- Two of these side by side, 9 mm apart, carry current to a pump in a slide-in bin. 100,000 a year.
- Datum: the fixing screw's axis on the flat seat; x points to the bin, z up.
- The screw is 2.2 mm. A 1.95 mm peg, 0.9 high, stands at x -4.4.
- The bin's contact face stops at x 12, and may rest 0.8 mm further away on its latch. It arrives along x and touches at about z 16.
- A wall between x 8.5 and 11 has a window from z 6 to 21, open 4 mm to the outer side of each screw's axis.
- A lead with a 2 A plug is soldered on, on the side away from the bin.
- Indoor air, some damp, frequent insertion.

The contact has to stay pressed on a face whose position varies by 0.8 mm, so it is a long, soft spring. Phosphor bronze strip, 0.3 x 5.6 mm, conducts well and springs. It is blanked, formed on a multi-slide, then nickel plated against damp.

The foot has a 2.5 mm hole for the screw and a 2 mm hole for the peg, which stops it turning into its neighbour. Its tail runs on to x -7 for the solder joint.

From the foot the strip rises and leans through the window to a knee at x 12.2, z 16.5, then turns back, so the arriving bin slides on a bend and not on an edge. It is formed 7° further out than it sits, and the bin presses the knee back 1.8 mm, or 1 mm at worst. That gives roughly 1.5 N, and 1.5 x 16.4 / 0.084 = 290 MPa at the foot, which hard strip stands.

CAD program (CadQuery, mm):

```python
"""Bin contact, drawn as it sits with the bin pushed home, not as it is formed: that is 7° further out.
Here x points away from the bin, opposite to the brief's x; origin and z are the same."""

from math import atan2, cos, degrees, radians, sin
import cadquery as cq


def polar(r, angle, centre=(0, 0)):
    return (centre[0] + r * cos(radians(angle)), centre[1] + r * sin(radians(angle)))


def bearing_of(a, b):
    return degrees(atan2(b[1] - a[1], b[0] - a[0]))


SMALL_CLEAR = 2.5
CONTACT_T = 0.3
CONTACT_W = 5.6
CONTACT_KEY = 4.4


def bent(points, t, r, width):
    """A strip of thickness t along a centre line in XZ, with bends of inside radius r."""
    ways = [bearing_of(a, b) for a, b in zip(points, points[1:])]
    edges = {1: [], -1: []}
    bends = []
    for point, before, after in zip(points, ways[:1] + ways, ways + ways[-1:]):
        turn = (after - before + 180) % 360 - 180
        for side in edges:
            corner = polar(t / 2 / cos(radians(turn / 2)), before + turn / 2 + 90 * side, point)
            edges[side].append(corner)
            if turn:
                bends.append((corner, r if turn * side > 0 else r + t))

    strip = (
        cq.Workplane("XZ")
        .polyline(edges[-1] + edges[1][::-1])
        .close()
        .extrude(width / 2, both=True)
    )
    for (x, z), radius in bends:
        strip = strip.edges(cq.selectors.NearestToPointSelector((x, 0, z))).fillet(radius)
    return strip


CONTACT_LINE = [(7, CONTACT_T / 2), (-5, CONTACT_T / 2), (-5, 4), (-12.2, 16.5), (-10.4, 19.3)]  # as it sits: from its free shape the bin has pressed the knee back 1.8 mm, and 1 at least once latched

contact = bent(CONTACT_LINE, CONTACT_T, 1, CONTACT_W)
holes = (
    cq.Workplane("XY")
    .circle(SMALL_CLEAR / 2)
    .moveTo(CONTACT_KEY, 0)
    .circle(2 / 2)
    .extrude(CONTACT_T)
)

result = contact.cut(holes)
```
